A ring-shaped transformer of about 19 kg stands upright against the back sheet of a wall-mounted voltage stabiliser. It needs a seat on that sheet, 3,000 times a year.

Datum: the sheet's inner face, on the ring's axis.

- A rubber pad, 144 outside and 88 inside, lies between seat and ring. It needs a flat face.
- An M10 bolt on the axis clamps the ring with about 2 kN. Its head and a 30 mm washer, together 8.9 high, sit behind the seat and must not reach the sheet. A socket comes through a 60 mm hole in the sheet.
- The ring's centre of gravity is 55 in front of the sheet.
- In the ring's eye, a resin hub begins 18.5 in front of the sheet and must not be touched. Its five spokes, 6 wide, stand at 18 degrees from the horizontal and every 72 onwards.
- Air must pass from behind the sheet into the eye, and through the sheet's 24 holes of 10 on a 154 circle. No opening may admit a 12 mm finger.

The seat has to take the bolt's pull, hide its head and still let air through. A round dish does this, and a brake can't fold one, so it is pressed from 2.5 mm DC01. It is spot-welded to the back sheet and powder-coated with it.

- **Dish:** the middle stands 13 off the sheet, so the 8.9 of head and washer stay clear of it. Its front lies at 15.5, which leaves 3 to the resin hub.
- **Rim:** flat, and 176 across. The pad takes the inner part. Outside it lie 24 vents of 10 that match the sheet's, with about 10 of metal between them for the spot welds.
- **Slots:** ten of 18 x 8 in the cone let air into the eye. Ten is twice the number of spokes, so each spoke stands between two slots and covers none.
- **Strength:** the cone carries the bolt's 2 kN through the ten webs between the slots, each 7.4 wide at its narrowest. At the cone's slope that is 2,000/0.46/(10 x 7.4 x 2.5) = 24 MPa.

The model, in build123d:

```python
"""Transformer seat."""

from build123d import *

CLEAR_M10 = 11
SHEET = 1.5
BEND_R = 1.5  # inside radius
SEAT_D = 176
DISH_CONE_D = 84
DISH_FLOOR_D = 34
DISH_DEPTH = 13
DISH_T, DISH_BEND_R = 2.5, 5
DISH_SLOTS, DISH_SLOT_L, DISH_SLOT_W, DISH_SLOT_AT = 10, 18, 8, 30
VENTS, VENT_D, VENT_AT = 24, 10, 77


def shifted(points, by):
    """The line through the points, moved to its left."""
    ways = [(Vector(b) - Vector(a)).normalized() for a, b in zip(points, points[1:])]
    lefts = [Vector(-w.Y, w.X) for w in (ways[0], *ways, ways[-1])]
    moved = [Vector(p) + (a + b) * (by / (1 + a.dot(b))) for p, a, b in zip(points, lefts, lefts[1:])]
    return [(p.X, p.Y) for p in moved]


def folded(points, thickness=SHEET, radii=None, plane=Plane.XY):
    """Section of a folded sheet: one face runs through the points, the metal lies to its left; radii are inside."""
    other = shifted(points, thickness)
    with BuildSketch(plane) as section:
        Polygon(*points, *reversed(other), align=None)
        for k, radius in enumerate(radii or [BEND_R] * (len(points) - 2), 1):
            turns_left = (Vector(points[k]) - Vector(points[k - 1])).cross(Vector(points[k + 1]) - Vector(points[k])).Z > 0
            for corner, outside in ((points[k], turns_left), (other[k], not turns_left)):
                fillet(section.vertices().sort_by_distance((*corner, 0))[0], radius + thickness * outside)
    return section.sketch


VENT_PLACES = [(place.position.X, place.position.Y) for place in PolarLocations(VENT_AT, VENTS)]
DISH_LINE = [(CLEAR_M10 / 2, DISH_DEPTH), (DISH_FLOOR_D / 2, DISH_DEPTH), (DISH_CONE_D / 2, 0)]


def slotted_dish(across):
    with BuildPart() as dish:
        revolve(folded([*DISH_LINE, (across / 2, 0)], DISH_T, [DISH_BEND_R] * 2, Plane.XZ), Axis.Z)
        with BuildSketch():
            with PolarLocations(DISH_SLOT_AT, DISH_SLOTS):
                SlotOverall(DISH_SLOT_L, DISH_SLOT_W)
        extrude(amount=DISH_DEPTH + DISH_T, mode=Mode.SUBTRACT)
    return dish.part


dish = slotted_dish(SEAT_D)
with BuildPart() as seat:  # spot-welded to the chassis between its vents
    add(dish)
    with Locations(*VENT_PLACES):
        Hole(VENT_D / 2)

result = seat.part
```
